This pin links the fork on a cylinder rod to the yoke plate of a lifting arm. The fork is 63.5 mm wide overall, with two 14.75 mm cheeks 34 mm apart and a 25 mm hole through both. Between them sits the yoke, 31.75 mm thick. Its hole is a level slot, 25.1 mm high, in which the pin must be free to slide 2 mm each way.

The load is upright: 10.3 kN in normal lifting. When the arm's brake bites on the way down, its 22 kN on the rod adds to the cylinder's 10.3 kN, and the pin takes up to 32.3 kN upward; on the way up it takes less than 22 kN downward. The pin may not work its way out, yet a fitter has to be able to remove it from one side. There is 87 mm free beside each face of the fork. The space is covered, indoors, with some oil mist. Sixty a year.

Bending decides the material. With 32.3 kN spread over the yoke and carried by the two cheeks, the moment is 16.15 kN × 16.4 mm = 265 N m, which gives 173 MPa in a 25 mm pin. Quenched and tempered 42CrMo4 takes that with plenty in hand, and its harder surface suits a pin that slides in a slot.

It is turned from bar and parted off. The shank is 24.96 mm, a sliding fit in the 25 mm holes. A 34 mm head, 5 mm thick, stops it on one side. Near the other end is a groove for a 25 mm shaft retaining ring, 23.9 mm in diameter and 1.3 mm wide, starting 63.8 mm from the head. A screw and washer on the pin's end would not do: the head is round and the shank loose in its holes, so the pin turns with the screw, which can be neither tightened nor undone with a key alone. Flats on the head would not do, since the fitter would then need a spanner at one face of the fork and a key at the other. With the ring, the fitter takes it off with pliers and pushes the pin out from the same side.

The groove starts 0.3 mm beyond the fork's far face, so the ring snaps in freely and does not squeeze the cheeks together. The shank is 68 mm long, which leaves 2.9 mm beyond the groove to back the ring. At 73 mm overall, the pin can be drawn out within the 87 mm. The ends have 1 mm chamfers.

The model, in OpenSCAD:

```openscad
// Clevis pin.

$fn = 96;

CLEVIS_PIN_D = 25;
CLEVIS_W = 63.5;
CLEVIS_PIN_L = 68;  // under the head
RING_GROOVE = [23.9, CLEVIS_W + 0.3, CLEVIS_W + 1.6];  // diameter, from z, to z; for a 25 mm shaft retaining ring, just clear of the fork
HEAD_D = 34;
HEAD_H = 5;
EDGE = 1;  // chamfer on the outside corners

// The section that the pin is revolved from.
module half_section() {
    head_r = HEAD_D / 2;
    pin_r = (CLEVIS_PIN_D - 0.04) / 2;

    difference() {
        polygon([
            [0, -HEAD_H],
            [head_r - EDGE, -HEAD_H],
            [head_r, -HEAD_H + EDGE],
            [head_r, -EDGE],
            [head_r - EDGE, 0],
            [pin_r, 0],
            [pin_r, CLEVIS_PIN_L - EDGE],
            [pin_r - EDGE, CLEVIS_PIN_L],
            [0, CLEVIS_PIN_L]
        ]);
        translate([RING_GROOVE[0] / 2, RING_GROOVE[1]])
            square([10, RING_GROOVE[2] - RING_GROOVE[1]]);
    }
}

rotate_extrude()
    half_section();
```
